Design the eye by which a hydraulic cylinder of 150 bore is pinned. One design serves both ends of two cylinders. Dimensions in mm, from the pin's centre.

- It holds a spherical plain bearing GE80LO: 80 bore, 120 outside, outer ring 45 wide. The bearing must be replaceable and greased from outside.
- The bosses beside the bearing leave 83 between them, and the eye must be able to lean a little.
- At 115 it meets either the end of a 90 rod or a 180 cap. Both have a centring socket of 50, 7 deep.
- Greatest pull 226 kN, greatest push 353 kN.
- Outdoors in dust. Yearly need: 240.

The pull of 226 kN sets the ring. With 170 mm outside and 74 mm width, two walls of 25 x 74 mm carry it at 61 MPa, so weldable S355 will do. The width leaves 4.5 mm at each side for the eye to lean.

The bearing goes in from one side against a shoulder, and a circlip in a 124 mm groove holds it. It can be changed without cutting anything. The shoulder and the groove's inner edge each lie 22.5 mm from the middle of the eye's width, so that the seat is as long as the outer ring, 45 mm. In a seat of 55 mm the ring could slide by 10 mm, which would put the eye 5 mm off its middle and against a boss. An M10 x 1 hole for a nipple leads through the wall, 120 degrees from the neck.

The neck tapers to the rod's 90 mm. A stub of 49.8 x 6 mm centres it in the socket, and a 45 degree bevel runs in to a root face of 54 mm. On the rod the weld then fills a ring from 54 to 90 mm, cut off at the eye's width of 74 mm. Its 3,510 mm² see 64 MPa. The same stub fits the cap. The profile, bevel and seat are milled.

CAD program (build123d, mm):

```python
"""Eye 80. About its pin, with the neck along x. The bearing sits between a shoulder and a circlip."""

import math
from typing import NamedTuple
from build123d import *

SLIP = 0.2  # the stub's play in its socket before welding


class Size(NamedTuple):
    """What the cylinders of one bore share."""

    bore: float
    tube: float
    rod: float
    head: float  # outside of collar and gland
    circle: float  # of the gland screws
    screw: int
    neck: float  # from a pin to the eye's flat
    cap: float
    piston: float
    spigot: float
    flange: float
    bolt: int
    eye: tuple  # outside, width, socket for its stub
    bearing: tuple  # ISO 12240-1 series W: bore and width, outside, outer ring's width, sphere
    clip: tuple  # DIN 472: groove, thickness
    nipple: float  # on an eye, degrees from its neck
    spear: tuple = None  # the cushion at the cap: diameter, length


ROOT_FACE = 2
EYE_STUB = 6
LARGE = Size(150, 180, 90, 215, 184, 16, 115, 55, 80, 75, 30, 36, (170, 74, 50), (80, 120, 45, 105), (124, 4), 120)
NIPPLE = (10, 1)


def polar(r, degrees, centre=(0, 0)):
    return centre[0] + r * math.cos(math.radians(degrees)), centre[1] + r * math.sin(math.radians(degrees))


def bearing_of(a, b):
    return math.degrees(math.atan2(b[1] - a[1], b[0] - a[0]))


def tangent(a, b):
    """The heading of the edge from one (x, y, radius) to the next."""
    return bearing_of(a, b) + math.degrees(math.asin((a[2] - b[2]) / math.dist(a[:2], b[:2])))


def outline(*nodes, plane=Plane.XY):
    """A plate's outline, anticlockwise: corners (x, y), and rounds (x, y, radius) about their centres; a hollow one is negative."""
    nodes = [(*node, 0)[:3] for node in nodes]
    ahead = nodes[1:] + nodes[:1]
    headings = [tangent(a, b) for a, b in zip(nodes, ahead)]
    with BuildSketch(plane) as sketch:
        with BuildLine():
            for k, (node, following) in enumerate(zip(nodes, ahead)):
                r, coming, going = node[2], headings[k - 1], headings[k]
                if r:
                    turn = (going - coming) % 360 - (360 if r < 0 else 0)
                    ThreePointArc(*(polar(r, coming + turn * f - 90, node) for f in (0, 0.5, 1)))
                Line(polar(r, going - 90, node), polar(following[2], going - 90, following))
        make_face()
    return sketch.sketch


def section(*corners):
    """Half of a turned piece: corners (diameter, z), or (diameter, z, chamfer)."""
    points, plain = [], [Vector(c[0] / 2, c[1]) for c in corners]
    for k, (corner, at) in enumerate(zip(corners, plain)):
        neighbours = (plain[k - 1], plain[(k + 1) % len(plain)])
        points += [at + (other - at).normalized() * corner[2] for other in neighbours] if len(corner) > 2 else [at]
    with BuildSketch(Plane.XZ) as sketch:
        with BuildLine():
            Polyline(*points, close=True)
        make_face()
    return sketch.sketch


class Drilled(NamedTuple):
    """A hole with a drill's point; it may be tapped to (thread, pitch), or reamed."""

    at: tuple
    along: tuple
    d: float
    depth: float
    thread: tuple = None
    tapped: float = 0
    reamed: bool = False


def drill(list_of_holes):
    for hole in list_of_holes:
        mouth = [(hole.thread[0], -1), (hole.thread[0], hole.tapped), (hole.d, hole.tapped)] if hole.thread else [(hole.d, -1)]
        with BuildPart() as bit:
            revolve(section((0, -1), *mouth, (hole.d, hole.depth), (0, hole.depth + 0.3 * hole.d)), Axis.Z)
        add(Plane(hole.at, z_dir=hole.along) * bit.part, mode=Mode.SUBTRACT)


def eye_holes(size):
    wall = (size.eye[0] - size.bearing[1]) / 2
    return [Drilled((*polar(size.eye[0] / 2, size.nipple), 0), (*polar(-1, size.nipple), 0), NIPPLE[0] - NIPPLE[1], wall + 3, NIPPLE, 10)]


def eye_outline(size):
    end = size.neck + EYE_STUB
    return outline((0, 0, size.eye[0] / 2), (end, -size.rod / 2), (end, size.rod / 2))


def eye_neck(size):
    """The stub, the root face and the weld's bevel: corners (diameter, distance from the pin)."""
    (outside, _, socket), end = size.eye, size.neck + EYE_STUB
    stub, root = socket - SLIP, socket + 2 * ROOT_FACE
    return (stub - 2, end), (stub, end - 1), (stub, size.neck), (root, size.neck), (outside, size.neck - (outside - root) / 2)


size = LARGE

with BuildPart() as part:
    (outside, width, _), (_, seat, ring, _), (groove, clip) = size.eye, size.bearing, size.clip
    extrude(eye_outline(size), width / 2, both=True)
    revolve(Rot(0, 90, 0) * section(*eye_neck(size), (outside, size.neck + EYE_STUB)), Axis.X, mode=Mode.SUBTRACT)
    seat, back, front = seat - 0.02, -ring / 2, ring / 2
    clip_groove = (seat, front), (groove, front), (groove, front + clip + 0.15), (seat, front + clip + 0.15)
    revolve(section((0, -width / 2), (seat - 6, -width / 2), (seat - 6, back), (seat, back), *clip_groove, (seat, width / 2 - 1), (seat + 2, width / 2), (0, width / 2)), Axis.Z, mode=Mode.SUBTRACT)
    drill(eye_holes(size))

result = part.part
```
